The claw of a combat robot is a flat steel plate that swings on an upright pivot between two fixed aluminium faces. One of these parts lies above the claw and one below.

Requirements:
- pivot sleeve 15.9 mm in diameter;
- fixed faces 12.2 mm apart, claw 8 mm thick, 0.2 mm of float in all;
- the lower fixed face ends 19 mm from the pivot's axis;
- the actuator pushes above the plate's middle and tilts the claw with up to 72 N m;
- slow swings of 33 degrees, greased, with arena dust and no seal;
- four a year, two for each claw.

Hard steel must not rub on aluminium, so the part between them is the one that may wear: phosphor bronze, which runs on steel with little grease.

The gap fixes the thickness. 12.2 less 8 and 0.2 leaves 4 mm, or 2 mm for each washer, which is a stock sheet.

The diameter is mine to choose, and the tilt decides it. The washers answer 72 N m with a pair of forces at opposite rims. At 36 mm that is 2 kN each, and a smaller washer would raise it in proportion. At 18 mm radius it still lies wholly on the lower face.

The bore is 16.2 mm, loose on the sleeve, so the washer locates itself and carries no side load. A flat ring needs no machining: it is laser-cut and tumbled to take off the burr.

The part in build123d (millimetres):

```python
"""Thrust washer."""

from build123d import *

UP = (Align.CENTER, Align.CENTER, Align.MIN)
PIVOT_D = 16
THRUST_D = 36
THRUST_T = 2


def barrel(d, z0, z1, mode=Mode.ADD):
    """A round step on the z axis."""
    with Locations((0, 0, z0)):
        Cylinder(d / 2, z1 - z0, align=UP, mode=mode)


def bore(d, z0, z1):
    barrel(d, z0, z1, Mode.SUBTRACT)


THRUST_WASHER_BORE = PIVOT_D + 0.2

with BuildPart() as washer:
    barrel(THRUST_D, 0, THRUST_T)
    bore(THRUST_WASHER_BORE, 0, THRUST_T)

result = washer.part
```
